- Covers 96 piston seals in a pipetting head and holds a guide sleeve for each piston.
- Datum: middle of the 12 x 8 array (9 mm pitch), and the top face of the cylinder block below as height 0.
- Seals: O-rings in open glands 6.6 mm across in the block. Pistons are 4 mm across and drag about 3 N each, in both directions.
- Sleeves: PTFE, 5.5 mm outside, 4 mm long, pressed in.
- Guide rods, 6 mm, stand at (±27, ±40) and set the position.
- The block has four M3 threads, 8.5 mm deep, at (±13.5, ±40) to hold this part.
- Stripper bolts at (±45, ±40) have 7 mm heads and 6 mm springs, which move up and down through this level.
- Two arms stand on the block, inner faces at x = ±55. This part centres the head between them.
- The piston plate comes down flat to height 6 and must find its hard stop there, at up to 1 kN.
- Clean, dry interior. Make 150 a year.

Seal cover, piston guide and end stop all fall at the same level, so one 6 mm plate does the three jobs. It is milled from 6061-T6, with the sleeve bores reamed from below.

Each sleeve goes in from the underside against a lip with a 4.8 mm opening. When pistons rise, their drag pushes the sleeves into the lips instead of out of the plate. The 5.5 mm bores leave 3.5 mm of metal between neighbours.

The plate is 109.8 mm wide, 0.1 mm clear of each arm, so it centres the head as it slides in. Holes of 6.1 mm fit it over the guide rods, which line up the sleeves with the cylinders. At the corners, 7.5 mm holes let the stripper bolts' heads and springs pass.

Four M3 screws hold it to the block. Their heads are sunk 0.5 mm below the top, because the piston plate lands on that face.

CAD program (CadQuery, mm):

```python
"""Seal plate."""

import cadquery as cq

PLATE = 12
PITCH, COLUMNS, ROWS = 9, 12, 8
CHANNELS = [((i - (COLUMNS - 1) / 2) * PITCH, (j - (ROWS - 1) / 2) * PITCH) for j in range(ROWS) for i in range(COLUMNS)]
SLEEVE_D = 5.5
HEAD_W = 67
HEAD_D = 46
EDGE_Y = 40
INNER_PLATE = (2 * (HEAD_W - PLATE) - 1, 2 * HEAD_D)
SEAL_T = 6
SLEEVE_L = 4
SLEEVE_LIP = 4.8
ROD_D = 6
ROD_SLIDE = ROD_D + 0.1
SPRING_POCKET = (7.5, 19)


def grid(w, h, at=(0, 0)):
    return [(at[0] + i * w / 2, at[1] + j * h / 2) for i in (-1, 1) for j in (-1, 1)]


CLEARANCE = {2.9: 3.4, 3: 3.4, 3.5: 3.9, 4: 4.5, 4.8: 5.3, 5: 5.5, 6: 6.6}
COUNTERBORE = {3: 6.5, 4: 8, 5: 10}

RODS = grid(6 * PITCH, 2 * EDGE_Y)
BOLTS = grid(10 * PITCH, 2 * EDGE_Y)
SEAL_SCREWS = grid(3 * PITCH, 2 * EDGE_Y)
SCREW_D = 3
SCREW_GRIP = 2.5


result = (
    cq.Workplane("XY")
    .rect(2 * (HEAD_W - PLATE) - 0.2, INNER_PLATE[1])  # it centres the head between the arms
    .extrude(SEAL_T)
    .edges("|Z")
    .fillet(3)
    # sleeve seats, from below
    .pushPoints(CHANNELS)
    .circle(SLEEVE_D / 2)
    .cutBlind(SLEEVE_L)
    .pushPoints(CHANNELS)
    .circle((SLEEVE_D - 0.2) / 2)
    .cutBlind(SLEEVE_L + 0.2)
    # through holes and screw seats, from above
    .faces(">Z")
    .workplane(origin=(0, 0, 0))
    .pushPoints(CHANNELS)
    .hole(SLEEVE_LIP)
    .pushPoints(RODS)
    .hole(ROD_SLIDE)
    .pushPoints(BOLTS)
    .hole(SPRING_POCKET[0])
    .pushPoints(SEAL_SCREWS)
    .cboreHole(CLEARANCE[SCREW_D], COUNTERBORE[SCREW_D], SEAL_T - SCREW_GRIP)
)
```
